- Job: carries the upright hinge of one arm of a support suit on a back strut.
- Datum: the middle of the hinge pin; x outward, y forward, z up.
- Pin: 8 mm, along z. The link's eye on it is 49.8 mm high over its bush flanges and 9 mm in radius.
- The link swings 45° each way. Its stops land on a flat face at x = −10, near y = 7 and y = −10.
- Strut: a 5 mm plate whose outer face is at x = −16, from y = −20 to 2. It has 5.5 mm holes at y = −8, z = ±18, and 4.1 mm dowel holes at y = −8, z = ±28.5.
- Two tie bars meet the same plane at y = −28, z = ±30, with spigots 6.9 mm across and 2.5 mm long.
- Load: 38 N m about x with the arm straight ahead, or 35 N m about y with it out sideways; up to 135 N along the pin.
- Outdoors, in rain. Twenty a year, for left and right sides.

The pin must run true through two ears, so the block is milled from solid 6061-T6. The ears' outline and the pin hole are cut first, and the fork is opened afterwards.

The fork is 50 mm wide, between ears 7 mm thick. The moment gives 38 / 0.057 = 670 N at each ear, or 12 MPa on the pin hole.

A 6 mm plate fills the space between strut and stop face. The two dowels take the moment about x, again with 670 N each. Their blind seats are 5.5 mm deep and stand behind the ears' roots, where the metal is thickest.

The two bolts hold against the moment about y, with at most 35 / 0.036 = 970 N. They are countersunk 0.2 mm below the face, because a stop of the link lands across them. Two 7 mm holes take the tie bars' spigots.

A pocket 4 mm deep lightens the back between the fastenings. The block is symmetrical about its middle height, so turned over it fits the other side.

The part in OpenSCAD (millimetres):

```openscad
// Hinge block.

$fn = 96;
eps = 0.01;

TIE_SPIGOT = 7;
TIE_X = -28;
TIE_Z = 30;
PIN_D = 8;
EYE_R = 9;
STOP_GAP = 10;
FORK_GAP = 50;
FORK_H = 64;
BLOCK_T = 6;
BLOCK_H = 74;
BLOCK_BACK = -35;
BLOCK_CORNER_R = 4;
// lightens the block from behind, between its screws: depth and corners
BLOCK_POCKET = 4;
BLOCK_POCKET_HALF = [[5, 11], [-15, 11], [-15, 22], [-32, 22]];
NECK_BOLT_X = -8;
NECK_BOLT_Z = 18;
NECK_BOLT_HOLE = 5.5;
NECK_BOLT_SINK = 0.2;
SUNK_HEAD = 11.2;  // ISO 10642
NECK_DOWEL_Z = (FORK_GAP + FORK_H) / 4;  // two dowels take the arm's moment, with 670 N each
// their blind seats: the drill, and two depths
DOWEL_PILOT = 3.8;
NECK_DOWEL_DRILLED = 6.2;
NECK_DOWEL_REAMED = 5.5;
BAY_R = 8.5;
DOWEL_SEAT = 3.98;
POCKET_R = 3.2;

back = -STOP_GAP - BLOCK_T;
ear_end = -22;
bay = [BAY_R - STOP_GAP, -EYE_R - BAY_R - 0.2];

// Direction of the tangent from the bay to the eye
bay_to_eye = atan2(-bay.y, -bay.x) - asin((BAY_R + EYE_R) / norm(bay));

function arc(centre, r, from, to, steps) =
    [for (i = [0:steps])
        let (a = from + (to - from) * i / steps)
        centre + r * [cos(a), sin(a)]];

// Places a YZ profile, or a tool along +x, on the back of the block
module from_back() {
    translate([back, 0, 0]) rotate([90, 0, 90]) children();
}

module plate() {
    from_back() linear_extrude(BLOCK_T) hull() {
        for (side = [-1, 1])
            translate([BLOCK_BACK + BLOCK_CORNER_R, side * (BLOCK_H / 2 - BLOCK_CORNER_R)])
                circle(BLOCK_CORNER_R);
        translate([EYE_R - 1, -BLOCK_H / 2]) square([1, BLOCK_H]);
    }
}

module ear() {
    linear_extrude((FORK_H - FORK_GAP) / 2)
        polygon(concat(
            [[back, EYE_R], [back, ear_end], [-STOP_GAP, ear_end]],
            arc(bay, BAY_R, 180, 90 + bay_to_eye, 24),
            arc([0, 0], EYE_R, bay_to_eye - 90, 90, 48)
        ));
}

module pocket() {
    translate([0, 0, -eps]) linear_extrude(BLOCK_POCKET + eps)
        offset(r = POCKET_R) offset(r = -2 * POCKET_R) offset(delta = POCKET_R)
            polygon(concat(
                BLOCK_POCKET_HALF,
                [for (i = [3:-1:0]) [BLOCK_POCKET_HALF[i].x, -BLOCK_POCKET_HALF[i].y]]
            ));
}

module neck_bolt_hole() {
    head_r = SUNK_HEAD / 2 + NECK_BOLT_SINK;
    translate([0, 0, -eps]) cylinder(h = BLOCK_T + 2 * eps, d = NECK_BOLT_HOLE);
    translate([0, 0, BLOCK_T - head_r]) cylinder(h = head_r + eps, r1 = 0, r2 = head_r + eps);
}

module dowel_seat() {
    translate([0, 0, -eps]) {
        cylinder(h = NECK_DOWEL_REAMED + eps, d = DOWEL_SEAT);
        cylinder(h = NECK_DOWEL_DRILLED + eps, d = DOWEL_PILOT);
    }
}

difference() {
    union() {
        plate();
        // the two ears
        for (z = [FORK_GAP / 2, -FORK_H / 2])
            translate([0, 0, z]) ear();
    }
    cylinder(h = FORK_H + 2 * eps, d = PIN_D, center = true);
    from_back() {
        for (side = [-1, 1]) {
            translate([TIE_X, side * TIE_Z, -eps])
                cylinder(h = BLOCK_T + 2 * eps, d = TIE_SPIGOT);
            translate([NECK_BOLT_X, side * NECK_BOLT_Z, 0]) neck_bolt_hole();
        }
        pocket();
        // the dowels' seats end in the roots of the ears
        for (side = [-1, 1])
            translate([NECK_BOLT_X, side * NECK_DOWEL_Z, 0]) dowel_seat();
    }
}
```
